- Keeps a bracket plate square to a syringe pump's pusher while the gap between them is set to suit the plunger heads. Two pins work side by side.
- Datum: the plate's face toward the pusher.
- Plate: 2.28 mm of 17-4PH stainless, with a 4 mm hole for each pin. Its far face meets another plate at the end of travel, so nothing may stand proud there.
- Pusher: a 6.1 mm bore right through its 25 mm. The gap to the plate runs from 1 to 7.5 mm. A block touches the pusher's rear face at the other end of travel, so the pin may not come out there.
- Load: 178 N on one plunger head, 31 mm beside the central stud, tilts the plate. Each pin takes 178 x 31 / 2 = 2760 N mm.
- The pin must never work loose from the plate.
- Wiped with 70% ethanol.
- 1200 a year.

The pin is a stepped round, so it is turned. It has to stay in a stainless plate for good, so I weld it in and choose 304; the sulphur in free-cutting 303 would make the weld crack.

- **Spigot:** 3.98 mm thick and 2.28 long, as long as the plate is thick. The weld closes the hole on the far side and is dressed flush.
- **Shoulder:** the step from 3.98 to 6 mm sets the pin square and carries the tilting load. Its edge is 3 mm from the axis, so the spigot is pulled with 2760 / 3 = 920 N, or 74 MPa. Without a shoulder the spigot would have to bend, at about 446 MPa, and would yield.
- **Diameter 6 mm:** slides in the 6.1 mm bore.
- **Length 24 mm:** 16.5 mm stay in the pusher at the widest gap. At the narrowest, the tip ends 2 mm short of the rear face.
- **End:** a 0.5 mm chamfer finds the bore.

The model, in FreeCAD:

```python
"""Guide pin."""

import FreeCAD as App
import Part
from FreeCAD import Vector

PLATE = 2.28
GUIDE_D = 6
GUIDE_L = 24
SPIGOT_D = 3.98


def turned(*profile):
    """The solid of a closed (radius, z) profile."""
    points = [Vector(x, 0, z) for x, z in profile]
    face = Part.Face(Part.makePolygon(points + points[:1]))
    return face.revolve(Vector(0, 0, 0), Vector(0, 0, 1), 360)


r = GUIDE_D / 2

result = turned((0, -PLATE), (SPIGOT_D / 2 - 0.2, -PLATE), (SPIGOT_D / 2, 0.2 - PLATE), (SPIGOT_D / 2, 0), (r, 0), (r, GUIDE_L - 0.5), (r - 0.5, GUIDE_L), (0, GUIDE_L))
Part.show(result)
```
